Inside a robot's column, one bracket must aim a depth camera at the floor and hold the column's front shell.

Datum: the mast's front face, at the height of the camera's window; distances ahead, across and up.

- Mast: M5 threads at ±26 across, 52 down.
- Shell: two screw bosses seat 24 ahead, ±54 across, 14 down. Their screws, 3.9 mm, come from behind.
- Camera (70 g): looks 25 degrees down. The middle of its back is 31.6 ahead and 14.8 up. M3 threads lie 30 either side of that point, and its plug enters there.
- Room: 76 mm either side of the middle.
- Load: a 50 N push on the shell, taken at the bosses.
- 800 pieces a year, indoors.

Three neighbours need three faces at different depths and one odd angle. A single sheet with three bends gives them all, and fixes the camera's angle relative to the mast without adjustment. It is 2.5 mm aluminium, laser-cut.

The foot lies flat on the mast. The sheet then steps forward so that its front face is 24 mm ahead, where the shell's bosses seat on two 4.5 mm holes. Above them the top leans over by 25 degrees, and the camera's back lies flat on it.

The piece is 124 mm wide, which leaves nearly 6 mm of metal beyond the boss holes. Pushed with 50 N, the foot bends at its screw line: 50 × 38 mm = 1.9 N·m on 113 x 2.5 mm of net section, or 16 N/mm².

A 16 x 10 mm opening lets the camera's plug through, between two 3.4 mm holes for its screws.

The part in CadQuery (millimetres):

```python
"""Camera bracket. A step forward from the mast for the column's front. Its top leans over, and aims the depth camera at the floor.

Ahead is -y. The mast's front face lies at y = -58, and z = 0 is the height of the camera's window.
"""

import math
import cadquery as cq

CLEAR = {2: 2.4, 3: 3.4, 4: 4.5, 5: 5.5, 6: 6.6, 8: 9}

WINDOW_Z = 717
WINDOW_Y = -123
BRACKET_T = 2.5
MAST_X = 26
MAST_Y = -38
MAST_D = 40
MAST_FRONT = MAST_Y - MAST_D / 2
COLUMN_BOSS_X = 54
CAMERA_Y, CAMERA_EAR_Z, CAMERA_STEP_Z, CAMERA_FOOT_Z, CAMERA_HOLES = -82, 703, 688, 665, 30
CAMERA_TILT = 25
CAMERA_DEEP = 35
LENS_Y = WINDOW_Y + 1.7


def along(*corners):
    """A test for the edges across the sheet that pass through these (y, z) corners."""
    return lambda e: any((e.Center() - cq.Vector(0, *c)).Length < 0.01 for c in corners)


t, half = BRACKET_T, COLUMN_BOSS_X + 8
low, step = CAMERA_FOOT_Z - 12 - WINDOW_Z, CAMERA_STEP_Z - WINDOW_Z
tilt = math.radians(CAMERA_TILT)
aim = cq.Vector(0, -math.cos(tilt), -math.sin(tilt))
seat = cq.Plane(cq.Vector(0, LENS_Y, 0) - aim * CAMERA_DEEP, (1, 0, 0), aim)  # the middle of the camera's back
top_front = seat.toWorldCoords((0, 12, 0))
top_back = seat.toWorldCoords((0, 12, -t))

# the corners of the folded sheet, on its front and its back
foot_front = (MAST_FRONT - t, step - t / 2)
step_front = (CAMERA_Y, step - t / 2)
knee_front = (CAMERA_Y, top_front.z - (CAMERA_Y - top_front.y) / math.tan(tilt))
knee_back = (CAMERA_Y + t, top_back.z - (CAMERA_Y + t - top_back.y) / math.tan(tilt))
step_back = (CAMERA_Y + t, step + t / 2)
foot_back = (MAST_FRONT, step + t / 2)

bracket = (
    cq.Workplane("YZ", origin=(-half, 0, 0))
    .polyline([
        (MAST_FRONT - t, low), foot_front, step_front, knee_front, (top_front.y, top_front.z),
        (top_back.y, top_back.z), knee_back, step_back, foot_back, (MAST_FRONT, low),
    ])
    .close()
    .extrude(2 * half)
)

# each bend has an inside radius of t
bracket = bracket.edges("|X").filter(along(foot_front, step_back, knee_front)).fillet(t)
bracket = bracket.edges("|X").filter(along(foot_back, step_front, knee_back)).fillet(2 * t)

# the outer corners at the foot and the top
top_z = (top_front.z + top_back.z) / 2
bracket = (
    bracket.edges()
    .filter(lambda e: abs(e.Length() - t) < 0.01 and not low + 0.01 < e.Center().z < top_z - 0.01)
    .fillet(4)
)

mast_holes = (
    cq.Workplane("XZ", origin=(0, MAST_FRONT, 0))
    .pushPoints([(x, CAMERA_FOOT_Z - WINDOW_Z) for x in (-MAST_X, MAST_X)])
    .circle(CLEAR[5] / 2)
    .extrude(2 * t, both=True)
)
column_holes = (
    cq.Workplane("XZ", origin=(0, CAMERA_Y, 0))
    .pushPoints([(x, CAMERA_EAR_Z - WINDOW_Z) for x in (-COLUMN_BOSS_X, COLUMN_BOSS_X)])
    .circle(CLEAR[4] / 2)
    .extrude(2 * t, both=True)
)
camera_holes = (
    cq.Workplane(seat)
    .pushPoints([(-CAMERA_HOLES, 0), (CAMERA_HOLES, 0)])
    .circle(CLEAR[3] / 2)
    .extrude(2 * t, both=True)
)
plug = (
    cq.Workplane(seat)
    .placeSketch(cq.Sketch().rect(16, 10).vertices().fillet(2))  # the camera's plug passes here
    .extrude(-2 * t)
)

result = bracket.cut(mast_holes).cut(column_holes).cut(camera_holes).cut(plug)
```
